Fasten a thumb lever to the frame of a hand tool so that it swings freely for the tool's life and never needs adjusting.

The lever is 1.5 mm steel sheet with a 5 mm hole, and lies on the frame's front face. The frame is 5.6 mm hardened plate with a 4 mm hole, open at the back. The lever swings through 37° under a thumb force of up to about 40 N. Its fastening must not tighten on it when it is set, and should leave about 0.2 mm of end play. Thumb and palm pass over both ends, so keep them low and rounded. The tool is used outdoors. We fit one to each tool, 10,000 a year.

A plain rivet would squeeze the lever as it was set, so this one has a shoulder. The lever turns on a 4.9 mm body, 1.7 mm high, that bears on the frame. The setting force goes through the shoulder into the plate, and the 1.5 mm lever keeps its 0.2 mm of play as long as the shoulder is not crushed. It bears on a ring of only 6.3 mm² round the 4 mm hole, which at a yield point of about 300 MPa gives way at some 1.9 kN, so the spinning force must be set below that.

The 3.9 mm tail passes through the frame and is spun into a dome 6 mm across and 1.2 mm high on the back. The front head is a dome 8.5 mm across and 1.8 mm high, which overlaps the lever's hole by 1.75 mm all round.

The material is 23MnB4, cold-headed and left soft so that the tail forms without cracking, with nickel plating against weather.

The model, in CadQuery:

```python
"""Lever rivet."""

import cadquery as cq

PLATE = 5.6  # 6 mm plate, ground on both faces
SHEET = 1.5
RUN = 0.1
LEVER_PLAY = 0.1
RIVET_DOME = (8.5, 1.8)
RIVET, RIVET_SET = (5, 4), (6, 1.2)  # body and tail; as set on the back


def outline(corners):
    """A sketch from corners with their radii."""
    points = [c[:2] for c in corners]
    sketch = cq.Sketch().polygon([*points, points[0]])
    for x, y, radius in corners:
        if radius:
            sketch = sketch.reset().vertices(cq.selectors.NearestToPointSelector((x, y, 0))).fillet(radius)
    return sketch.reset()


def dome(d, high, z, way=1):
    """The corners of a rivet's head, from its rim to the axis."""
    return [(d / 2, z, 0), (d / 2, z + way * 0.6 * high, high / 2), (d / 5, z + way * high, d), (0, z + way * high, 0)]


def rivet_section():
    """From the head down: the body on which the lever turns, its shoulder, the tail through the frame."""
    (body, tail), under = ((d - RUN) / 2 for d in RIVET), SHEET + 2 * LEVER_PLAY
    return [*dome(*RIVET_DOME, under)[::-1], (body, under, 0), (body, 0, 0), (tail, 0, 0), (tail, -PLATE, 0)]


corners = [*rivet_section(), *dome(*RIVET_SET, -PLATE, -1)]

result = cq.Workplane("XZ").placeSketch(outline(corners)).revolve(360, (0, 0, 0), (0, 1, 0))
```
